Design the left-hand ledge on which a survey aircraft's belly hatch closes. The hatch carries the fuel tank and takes the landing.

Use x left from the centreline, stations aft from the nose, and z from the wing's chord plane. The hatch bears at z = -46, from station 420 to 748. Its M3 screws come up at (x, station) 92, 442; 92, 526; 91, 610; 77, 694; 66, 736. A 5 mm peg rises at 92, 484.

Above stands a 4 mm plywood wall, centred on x = 82.5, its foot at z = -43.5, as far aft as station 657. The tank passes inboard and needs x = 78 free to station 602, 75 at 672 and 58 at 738. Outboard is the body shell, 1.5 mm thick; at this height its outside is at about x = 107 at station 430, 100 at 610 and 74 at 748.

A normal landing pushes up with 650 N on this side, a hard one with 2,100 N. Forty a year.

Landing loads should go straight from hatch to wall, so the ledge is a flat plate, 2.5 mm thick, that fills the gap between them. As far aft as the wall reaches, it works in compression, not as a bracket.

Its outer edge follows the curved shell and turns up it as a 1.4 mm flange, reaching 14 mm above the hatch face. That gives the bond its area. Sintered PA12 makes this shape without a tool.

Inboard, the edge lies at x = 79, then slants in to 76 and 59 as the tank narrows, so the tank passes everywhere. Five bosses, 9 mm across, hold heat-set inserts for the hatch's screws, because threads in nylon wear when a hatch is opened often. The peg gets a 5.4 mm hole: enough for a printed peg to enter, yet close enough to place the hatch before the screws go in.

The model, in build123d:

```python
"""Belly sill left. Here x runs right and y forward: the brief's x is -x, and its station is -y; z is the same."""

import math
from collections import namedtuple
from functools import cache
from itertools import accumulate
from build123d import *

UP, DOWN = 1, -1
DATUM_Z = 141  # chord plane above the sole of the skid
BOND = 0.1
POD = [(0, 0, 0, 0), (30, 30, 26, 28), (100, 53, 40, 49), (170, 71, 50, 65), (250, 87, 59, 81), (350, 101, 68, 102), (470, 110, 73, 117),
       (600, 106, 69, 103), (700, 95, 63, 81), (790, 81, 57, 66), (870, 68, 52, 56), (910, 58, 45, 48), (960, 0, 0, 0)]
POD_FULLNESS, FILLET_REACH, BODY_MIDDLE = 2.4, 70, 540
STUB = [(-60, 240, 685), (0, 210, 688), (60, 240, 685), (120, 303, 679), (170, 355, 674), (220, 386, 670), (275, 412, 667)]
BODY_SECTIONS, BODY_OVERRUN = 42, 12
SHELL_WALL = 1.5
SKIN_WALL = 0.8
STRIP_WALL = 1.4
SEAM_X = STUB[-1][0]
CREST, UPPER, LOWER, EDGE = 0.3, 0.072, 0.048, 0.004  # section, 12% thick, in parts of the chord
REFLEX = {UP: 0.45, DOWN: 0.05}
INSERT_D = 4
INSERT_LENGTH = 4
M3_CLEAR = 3.4
SILL_Z = -46
SILL_THICK = 2.5
SILL_LAP = 14
SILL_BOSS = 9
FIRST_RIB = 442
RIB_PITCH = 42
RIB_SECTIONS = [(8, 20), (6, 20), (4, 20), *[(2.5, 16)] * 5]
BELLY_SCREWS, BELLY_PEG, BELLY_PEG_D = [(92, 0), (92, 2), (91, 4), (77, 6), (66, 7)], (92, 1), 5
TANK_KNEE = 535
TANK = [(430, 76, -9, 10, 40), (TANK_KNEE, 76, -9, 10, 40), (602, 76, -9, 10, 40), (672, 73, 30, 16, 40), (738, 56, 30, 16, 36)]
PAD_THICK = 3
TANK_PLAY = 10


def spot(x, station, z=0):
    return Vector(x, -station, z)


def fair(rows, at):
    """The row at any place, on smooth curves through the rows."""
    k = max(0, min(sum(row[0] <= at for row in rows) - 1, len(rows) - 2))
    a, b = rows[k], rows[k + 1]
    before, after = rows[max(k - 1, 0)], rows[min(k + 2, len(rows) - 1)]
    step = b[0] - a[0]
    t = (at - a[0]) / step
    slopes = [((b[i] - before[i]) / (b[0] - before[0]), (after[i] - a[i]) / (after[0] - a[0])) for i in range(1, len(a))]
    return [(1 + 2 * t) * (1 - t) ** 2 * u + t * t * (3 - 2 * t) * v + step * t * (1 - t) * ((1 - t) * p - t * q) for u, v, (p, q) in zip(a[1:], b[1:], slopes)]


def crossing(outside_by, inner, outer):
    """The place between inner and outer where outside_by passes zero."""
    for _ in range(22):
        middle = (inner + outer) / 2
        inner, outer = (middle, outer) if outside_by(middle) < 0 else (inner, middle)
    return (inner + outer) / 2


Foil = namedtuple("Foil", "front chord crest up low edge")


@cache
def stub_planform(x, wall=0):
    """A wall is thicker along the chord where the leading edge is swept."""
    front, back = fair(STUB, x)
    front += wall * (math.hypot(1, fair(STUB, x + 1)[0] - front) - 1)
    return front, back - front


@cache
def foil(front, chord, wall=0, up=UPPER, low=LOWER):
    """A wing section, or the room that lies wall inside it."""
    return Foil(front + wall, chord - 2 * wall, CREST * chord - wall, up * chord - wall, low * chord - wall, EDGE * chord + SKIN_WALL - wall)


def foil_height(f, station, side):
    """Height from the chord line: an elliptic nose, a reflexed back and a round trailing edge."""
    aft, high = station - f.front, f.up if side == UP else f.low
    if aft < f.crest:
        return high * math.sqrt(max(1 - (1 - aft / f.crest) ** 2, 0))
    v = min((aft - f.crest) / (f.chord - f.edge - f.crest), 1)
    radius = f.edge + (high - f.edge) * (1 - v * v) * (1 - REFLEX[side] * v * v)
    return math.sqrt(max(radius ** 2 - max(aft - f.chord + f.edge, 0) ** 2, 0))


def skirted(edges, side, skirt):
    """One side of a section, closed beyond the chord plane by a skirt with draft."""
    nose, tail = edges[0] @ 0, edges[-1] @ 1
    corners = [tail, tail + Vector(0, -skirt / 10, -side * skirt), nose + Vector(0, skirt / 10, -side * skirt), nose]
    return Wire([*edges, *(Edge.make_line(a, b) for a, b in zip(corners, corners[1:]))])


@cache
def pod_row(station, wall):
    """Half width, height and depth of the pod, wall inside its skin."""
    ends = {POD[0][0]: wall, POD[-1][0]: -wall}
    squares = [(s + ends.get(s, 0), *(max(v - wall, 0) ** 2 * (s not in ends) for v in sizes)) for s, *sizes in POD]
    return [math.sqrt(max(v, 1e-4)) for v in fair(squares, station)]


def clear_of_ellipse(x, y, a, b):
    """How far a point lies outside a quarter ellipse, by stepping along its circles of curvature."""
    u = v = math.sqrt(0.5)
    for _ in range(4):
        cx, cy = (a * a - b * b) * u ** 3 / a, (b * b - a * a) * v ** 3 / b
        part = math.hypot(a * u - cx, b * v - cy) / math.hypot(x - cx, y - cy)
        u, v = max((cx + (x - cx) * part) / a, 0), max((cy + (y - cy) * part) / b, 0)
        u, v = u / math.hypot(u, v), v / math.hypot(u, v)
    return math.copysign(math.hypot(x - a * u, y - b * v), math.hypot(x / a, y / b) - 1)


def clear_of_body(x, station, z, wall=0):
    """About how far a point lies outside the centre body: pod and wing stub, blended by a fillet."""
    side, x, z = UP if z >= 0 else DOWN, abs(x), max(abs(z), 1e-6)
    half, *heights = pod_row(station, wall)
    size = ((x / half) ** POD_FULLNESS + (z / heights[side == DOWN]) ** POD_FULLNESS) ** (1 / POD_FULLNESS)
    pod = (1 - 1 / size) * math.hypot(x, z)
    f = foil(*stub_planform(x, wall), wall)
    ahead, last, high = f.front + f.crest - station, f.front + f.chord - f.edge, f.up if side == UP else f.low
    if ahead > 0:
        wing = clear_of_ellipse(ahead, z, f.crest, high)
    else:
        wing = math.hypot(max(station - last, 0), z) - foil_height(f, min(station, last), side)
    reach = FILLET_REACH + 0.7 * wall
    return min(pod, wing) - max(1 - abs(pod - wing) / reach, 0) ** 3 * reach / 5


def body_height(x, station, side, wall=0):
    return crossing(lambda z: clear_of_body(x, station, side * z, wall), 0, 120)


@cache
def body_profile(x, side, wall, count=40):
    """Stations and heights of the chordwise section at x, from the leading to the trailing edge."""
    front, back = (crossing(lambda s: clear_of_body(x, s, 0, wall), BODY_MIDDLE, end) for end in (wall, POD[-1][0] - wall))
    parts = [-math.cos(math.pi * k / count) for k in range(count + 1)]
    stations = [BODY_MIDDLE + v * (back - front) / 2 + v * v * ((front + back) / 2 - BODY_MIDDLE) for v in parts]
    return [(s, side * body_height(x, s, side, wall) * (0 < k < count)) for k, s in enumerate(stations)]


def curve(points, closed=False):
    return Edge.make_spline(points, periodic=closed, parameters=list(range(len(points) + closed)))


@cache
def section_places():
    """Values of x at which the sections differ by even steps, so that the loft stays fair."""
    fine = spaced(0, SEAM_X + BODY_OVERRUN, 96)
    rows = [[(x, *point) for point in body_profile(x, UP, 0, 8)] for x in fine]
    run = [0, *accumulate(sum(map(math.dist, a, b)) for a, b in zip(rows, rows[1:]))]
    places = [fair(list(zip(run, fine)), far)[0] for far in spaced(0, run[-1], BODY_SECTIONS)]
    return [-x for x in places[:0:-1]] + places


@cache
def body_half(side, wall=0, skirt=2):
    """The upper or lower half of the centre body as one solid."""
    return Solid.make_loft([skirted([curve([spot(x, s, z) for s, z in body_profile(abs(x), side, wall)])], side, skirt) for x in section_places()])


def spaced(first, last, count):
    return [first + (last - first) * k / (count - 1) for k in range(count)]


def block(x0, x1, s0, s1, z0, z1):
    """A box between two values each of x, station and z."""
    x0, x1, z0, z1 = *sorted((x0, x1)), *sorted((z0, z1))
    return Solid.make_box(x1 - x0, s1 - s0, z1 - z0, Plane((x0, -s1, z0)))


def round_bar(plane, diameter, first, last):
    return Solid.make_cylinder(diameter / 2, last - first, plane.offset(first))


def prism(face, first, last):
    return Solid.extrude(face.moved(Pos(0, 0, first)), (0, 0, last - first))


def level(x, station, z, side=UP):
    return Plane(spot(x, station, z), x_dir=(1, 0, 0), z_dir=(0, 0, side))


RIBS = [FIRST_RIB + k * RIB_PITCH for k in range(len(RIB_SECTIONS))]
SILL_SEATS, BELLY_PEG_SEAT = [level(x, RIBS[k], SILL_Z, DOWN) for x, k in BELLY_SCREWS], level(BELLY_PEG[0], RIBS[BELLY_PEG[1]], SILL_Z)
BELLY_FROM, BELLY_TO = TANK[0][0] - TANK_PLAY, TANK[-1][0] + TANK_PLAY


def insert_hole(seat):
    """The stepped hole of an M3 heat-set insert whose top lies on seat."""
    return [round_bar(seat, INSERT_D, -INSERT_LENGTH, 3), round_bar(seat, M3_CLEAR, -INSERT_LENGTH - 3, -INSERT_LENGTH + 1)]


def belly(first=BELLY_FROM, last=BELLY_TO, top=SILL_Z):
    """All that lies below the sills, between two stations."""
    return block(-SEAM_X, SEAM_X, first, last, -DATUM_Z, top)


@cache
def make_belly_sill_right():
    """Bonded to the shell's flank and under a bay wall; the belly hatch bears flat on it, and the tank passes inboard of it."""
    edge = [(half + PAD_THICK, -station) for station, half, *_ in TANK[2:]]
    ends = BELLY_FROM + BOND, BELLY_TO - BOND
    plan = Face(Wire.make_polygon([(edge[0][0], -ends[0]), *edge, (edge[-1][0], -ends[1]), (SEAM_X, -ends[1]), (SEAM_X, -ends[0])]))
    with BuildPart() as room:
        add(belly(top=0))
        add(belly(top=SILL_Z + SILL_THICK), mode=Mode.SUBTRACT)
        add([round_bar(seat, SILL_BOSS, -INSERT_LENGTH - 4, 0) for seat in SILL_SEATS], mode=Mode.SUBTRACT)
        add(body_half(DOWN, SHELL_WALL + BOND + STRIP_WALL, 4), mode=Mode.INTERSECT)
    with BuildPart() as sill:
        add(prism(plan, SILL_Z, SILL_Z + SILL_LAP))
        add(body_half(DOWN, SHELL_WALL + BOND), mode=Mode.INTERSECT)
        add(room.part, mode=Mode.SUBTRACT)
        add([round_bar(BELLY_PEG_SEAT, BELLY_PEG_D + 0.4, -1, 5), *(cut for seat in SILL_SEATS for cut in insert_hole(seat))], mode=Mode.SUBTRACT)
    return sill.part


shape = make_belly_sill_right()

with BuildPart() as piece:
    add(shape)
    mirror(about=Plane.YZ, mode=Mode.REPLACE)

result = piece.part
```
